One end plate of a clamped cell stack stands on two feet and slides as the stack warms: 10 outward and 2 inward, a few times a year. Each foot, 290 across and 230 along the stack, presses with about 13 kN. It needs a bearing surface on a steel sill 500 wide, which is painted and isn't machined. Measured from the sill's front end and inner edge, the foot covers 170 to 400 along and 40 to 330 across when cold. Its underside lies 20 above the sill. Production takes 40 a year.

A foot that moves 12 in all, and seldom, needs no bearing, only a flat face that can be renewed apart from the sill. I cut a square of S235 plate, 500 × 500 × 20, and weld it to the sill by its edges.

The pressure is 13,000 / (290 × 230) = 0.2 MPa, so plain steel on steel will do. Even if the faces run dry, at a friction of 0.8, a foot resists with only 10.4 kN, and the springs that clamp the stack press with 930 kN.

The pad is as wide as the sill and starts at its front end. At the outward end of travel the foot still has 160 of pad in front of it, and at the inward end 98 behind it. The sliding face is masked when the rest is painted, since paint would rub off and bind. It is greased before the end plate is set down, or it would rust.

The part in build123d (millimetres):

```python
"""Slide pad. The origin is the middle of its underside, 250 from the sill's front end and from its inner edge; x runs along the sill."""

from build123d import *

Z = Vector(0, 0, 1)
SILL_INNER = 730
SILL_OUTER = 1230
PAD_L, PAD_T = 500, 20
ON_BASE = (Align.CENTER, Align.CENTER, Align.MIN)


def at(origin, z=Z, x=None):
    """The place of a piece whose own z and x axes point along z and x."""
    return Plane(origin=origin, x_dir=x, z_dir=z).location


def boss(start, way, length, d, mode=Mode.ADD):
    with Locations(at(start, way)):
        Cylinder(d / 2, length, align=ON_BASE, mode=mode)


def bore(start, way, length, d):
    boss(start, way, length, d, Mode.SUBTRACT)


def drill(holes, z, depth):
    """Upright holes (x, y, d) from z upward."""
    for x, y, d in holes:
        bore((x, y, z), Z, depth, d)


def oblong(length, width):
    return [(-length / 2, -width / 2), (length / 2, -width / 2), (length / 2, width / 2), (-length / 2, width / 2)]


outline = oblong(PAD_L, SILL_OUTER - SILL_INNER)
thickness = PAD_T
holes = ()

with BuildPart() as part:
    with BuildSketch():
        Polygon(*outline, align=None)
    extrude(amount=thickness, dir=Z)
    drill(holes, 0, thickness)

result = part.part
```
